Design a double gear that idles on the 1.2 mm brass sensor shaft of a micro servo, under the output gear. Measure Z from the fixed pad it rests on, which has a radius of 1.6, a 2.01 hole, and a flat 0.6 from the axis on the driver's side.

Both mating gears turn on one axis, 4.6 mm away. The driver has 10 teeth, module 0.25, 25°, tip 3.04, shift 0.1, Z −0.25 to 0.85; ratio wanted 2.7. The driven wheel has 18 teeth, module 0.35, 25°, tip 6.95, Z 1.1 to 2.55; ratio 2.25, with a pinion shift of 0.2. Backlash is 0.04.

The output gear stands on this part at Z 2.8 and turns more slowly. Any push on the horn comes down through it. The housing's inside radius is 3.64. Torque here is 22 mN·m at stall, later losses included. Annual need: 200,000, greased.

The ratios settle the teeth: a 27-tooth wheel, 7.08 over the tips, and an 8-tooth pinion above it. The wheel leaves 0.10 to the housing.

It is 0.85 thick, the full length that the driver offers above the pad, and stays 0.25 below the driven wheel. The pinion runs from 0.85 to 2.65, so it covers the driven wheel's 1.45 with some to spare at both ends.

This gear is also a strut. A plain boss, radius 0.95 and 0.15 high, meets the output gear at Z 2.8, so the push passes through a smooth ring and not through tooth ends. The wheel's underside hands it to the pad.

Acetal suits sliding on brass, and moulding suits the number. The bore is 1.25, loose enough for its moulding band. The gate's pocket lies at radius 2.2, outside the pad.

The model, in build123d:

```python
"""Gear 3."""

import math
from collections import namedtuple
from build123d import *

TRAY_Z = 11.45
Stage = namedtuple("Stage", "module angle centres pinion pinion_d wheel wheel_d shift")  # tip diameters; the shift is the pinion's
STAGES = [
    Stage(0.15, 20, 3.225, 10, 1.92, 33, 5.15, 0.35),  # motor pinion to gear 1
    Stage(0.15, 20, 4.2, 11, 2.04, 46, 7.0, 0.15),  # gear 1 to gear 2
    Stage(0.25, 25, 4.6, 10, 3.04, 27, 7.08, 0.1),  # gear 2 to gear 3
    Stage(0.35, 25, 4.6, 8, 3.62, 18, 6.95, 0.2),  # gear 3 to gear 4
    Stage(0.35, 25, 4.6, 8, 3.62, 18, 6.95, 0.2),  # gear 4 to the output gear
]
BACKLASH, TIP_CLEAR = 0.04, 0.04
RUN_PLAY, BORE_LEAD = 0.04, 0.08
GEAR_3_PLAY = 0.05  # its bore is moulded to plus or minus 0.04
WHEEL_GAP = 0.25
THRUST_R = 0.95
THRUST_HIGH = 0.15
PEDESTAL = 0.4  # gear 2's underside stands this far over the housing's floor at TRAY_Z
GEAR_2_WHEEL = 0.95
GEAR_3_WHEEL = 0.85
GEAR_4_WHEEL = 1.45
GEAR_1_Z = GEAR_2_Z = TRAY_Z + PEDESTAL
GEAR_3_Z = GEAR_2_Z + GEAR_2_WHEEL + WHEEL_GAP
GEAR_4_Z = GEAR_3_Z + GEAR_3_WHEEL + WHEEL_GAP
GATE_POCKET_D, GATE_POCKET_DEEP = 1.0, 0.35  # each pin gate tears off below its face
GATE_R = 2.2
OUTPUT_Z = GEAR_4_Z + GEAR_4_WHEEL + WHEEL_GAP
POT_SHAFT_D = 1.2


def level(z):
    return Plane.XY.offset(z)


def disc(x, z, radius):
    with BuildSketch(level(z)) as plan:
        with Locations((x, 0)):
            Circle(radius)
    return plan.sketch


def polar(radius, degrees):
    return radius * math.cos(math.radians(degrees)), radius * math.sin(math.radians(degrees))


def involute(angle):
    return math.tan(angle) - angle


def involute_teeth(z, stage, count, shift, tip, root, first):
    """A spur gear's plan; one arc, tangent to both flanks, forms each root. A tooth stands at the angle first."""
    alpha, step = math.radians(stage.angle), 360 / count
    base = stage.module * count / 2 * math.cos(alpha)

    def roll(radius):
        return math.acos(min(base / radius, 1))

    def half_tooth(radius):
        return math.degrees((math.pi / 2 + 2 * shift * math.tan(alpha)) / count + involute(alpha) - involute(roll(radius)))

    def arc_bottom(radius):
        gap = math.radians(step / 2 - half_tooth(radius))
        slope = roll(radius) + gap
        return radius * (math.cos(gap) - math.sin(gap) * (1 - math.sin(slope)) / math.cos(slope))

    foot = min((root + stage.module * k / 100 for k in range(100)), key=lambda radius: abs(arc_bottom(radius) - root))
    radii = [foot + (tip - foot) * k / 6 for k in range(7)]
    with BuildSketch(level(z)) as plan:
        with BuildLine():
            for at in (first + k * step for k in range(count)):
                rising, falling = ([polar(r, at + side * half_tooth(r)) for r in radii] for side in (-1, 1))
                Spline(rising)
                ThreePointArc(rising[-1], polar(tip, at), falling[-1])
                Spline(falling)
                ThreePointArc(falling[0], polar(root, at + step / 2), polar(foot, at + step - half_tooth(foot)))
        make_face()
    return plan.sketch


def pinion(number, z, toward):
    """That stage's pinion, with a tooth toward its wheel."""
    stage = STAGES[number]
    return involute_teeth(z, stage, stage.pinion, stage.shift, stage.pinion_d / 2, stage.centres - stage.wheel_d / 2 - TIP_CLEAR, toward)


def wheel(number, z, toward):
    """That stage's wheel, with a gap toward its pinion; its shift is what the centres and the backlash leave."""
    stage = STAGES[number]
    alpha, teeth = math.radians(stage.angle), stage.pinion + stage.wheel
    working = math.acos(stage.module * teeth / 2 * math.cos(alpha) / stage.centres)
    shift = ((involute(working) - involute(alpha)) * teeth - BACKLASH / stage.module) / (2 * math.tan(alpha)) - stage.shift
    return involute_teeth(z, stage, stage.wheel, shift, stage.wheel_d / 2, stage.centres - stage.pinion_d / 2 - TIP_CLEAR, toward + 180 / stage.wheel)


def gate_pocket(radius, z):
    """The plan of the pocket that a pin gate lies in."""
    with BuildSketch(level(z)) as plan:
        with Locations((0, -radius)):
            Circle(GATE_POCKET_D / 2)
    return plan.sketch


def rims(part, diameter):
    """The whole circles of that diameter."""
    return part.edges().filter_by(GeomType.CIRCLE).filter_by(lambda e: e.is_closed and abs(2 * e.radius - diameter) < 0.001)


def compound_gear(lower, lower_high, upper, upper_high, shaft, pocket, boss=0.0, foot=0.0, play=RUN_PLAY):
    """Two toothed plans, one on the other, with a running bore; pocket is the plan of the gate's, boss and foot are thrust bosses on top and below."""
    top = lower_high + upper_high
    with BuildPart() as gear:
        extrude(lower, lower_high, dir=(0, 0, 1))
        extrude(upper, upper_high, dir=(0, 0, 1))
        if boss:
            extrude(disc(0, top, THRUST_R), boss)
        if foot:
            extrude(disc(0, 0, THRUST_R), -foot)
        extrude(pocket, GATE_POCKET_DEEP, mode=Mode.SUBTRACT)
        extrude(disc(0, -foot, (shaft + play) / 2), foot + top + boss, mode=Mode.SUBTRACT)
        chamfer(rims(gear, shaft + play).sort_by(Axis.Z)[0], BORE_LEAD)
    return gear.part


face = OUTPUT_Z - GEAR_3_Z - GEAR_3_WHEEL - THRUST_HIGH

result = compound_gear(wheel(2, 0, 0), GEAR_3_WHEEL, pinion(3, GEAR_3_WHEEL, 0), face, POT_SHAFT_D, gate_pocket(GATE_R, 0), boss=THRUST_HIGH, play=GEAR_3_PLAY)
```
